One plate joins the gearmotor, its cover and the frame of an oil skimmer. Positions are (y, z) from the middle of the cover's mouth, which is 100 wide and 120 high with 6 mm corners.

- Gearmotor, on the inner face: shaft at (−10, −29), with a 14 mm boss that passes through. Its M4 threads form a 54 mm square centred on (−10, −12).
- Frame, on the outer face: a flat web up to z = −29. The two lower motor screws also pass through it.
- Cover: M4 threads at (±40, ±50). The lower two lie behind the web.
- Earth terminal at (33, 33) and cord clip at (38, −12), each on an M4 screw from inside.

The shaft delivers 3 N m. Someone may lean with 100 N on the cover's far end, 110 mm out. The metal must be earthed. 500 a year, in oily mist.

The plate must lie flat on the web although two cover screws sit behind it, so all four cover screws are countersunk. Each sink is 9.2 mm across and 2.35 mm deep. In 5 mm steel that leaves 2.65 mm below it; 3 mm steel would leave only 0.65. The same 5 mm gives the earth and clip screws about seven turns of M4 thread, so no nuts are needed inside.

Strength follows easily. The leaning hand makes 11 N m, which reaches the plate as about 110 N at the upper cover screws. Over 89 mm to the frame's screws this gives some 26 MPa.

The blank is S235, 100 × 120 mm with 6 mm corners to match the cover. It is laser cut, then the small holes are drilled, tapped or countersunk. The boss has a 14.4 mm hole and the motor screws 4.5 mm holes. Screw seats and the earth spot stay free of powder.

The part in FreeCAD (millimetres):

```python
"""Motor plate. Lies with its outer face on z = 0 and its body above; the (y, z) positions from the middle of the cover's mouth are x and y here."""

import FreeCAD as App
import Part
from FreeCAD import Vector

PLATE_T = 5
M4 = 4
M4_CLEAR = 4.5
M4_SINK = 9.2
BOX_W = 100
BOX_H = 120
BOX_R = 6
BOX_FLOOR = 7
BOX_Z = BOX_FLOOR + BOX_H / 2
SCREW_INSET = 10
CLIP_Y = 38
CLIP_Z = 55
EARTH_Y = 33
EARTH_Z = 100
SHAFT_Y = -10
SHAFT_Z = 38
BOLT_PITCH = 54
BOLT_RISE = 17
BOSS_D = 14
BOSS_PLAY = 0.4
SHAFT_AT = (SHAFT_Y, SHAFT_Z - BOX_Z)
BOLTS = [(SHAFT_Y + i * BOLT_PITCH / 2, SHAFT_AT[1] + BOLT_RISE + k * BOLT_PITCH / 2) for k in (-1, 1) for i in (-1, 1)]
COVER_SCREWS = [(i * (BOX_W / 2 - SCREW_INSET), k * (BOX_H / 2 - SCREW_INSET)) for k in (-1, 1) for i in (-1, 1)]
EARTH_AT, CLIP_AT = (EARTH_Y, EARTH_Z - BOX_Z), (CLIP_Y, CLIP_Z - BOX_Z)


def hole(at, radius):
    return Part.makeCylinder(radius, PLATE_T + 2, Vector(at[0], at[1], -1))


plate = Part.makeBox(BOX_W, BOX_H, PLATE_T, Vector(-BOX_W / 2, -BOX_H / 2, 0))
plate = plate.makeFillet(BOX_R, [e for e in plate.Edges if abs(e.Length - PLATE_T) < 1e-6])

holes = [hole(SHAFT_AT, (BOSS_D + BOSS_PLAY) / 2)]
holes += [hole(at, M4_CLEAR / 2) for at in BOLTS]
holes += [hole(at, M4 / 2) for at in (EARTH_AT, CLIP_AT)]
holes += [hole(at, M4_CLEAR / 2) for at in COVER_SCREWS]
plate = plate.cut(holes)

# 90 degree countersinks, open on the outer face
sinks = [Part.makeCone(M4_SINK / 2, 0, M4_SINK / 2, Vector(y, z, 0)) for y, z in COVER_SCREWS]
plate = plate.cut(sinks)

result = plate
Part.show(result)
```
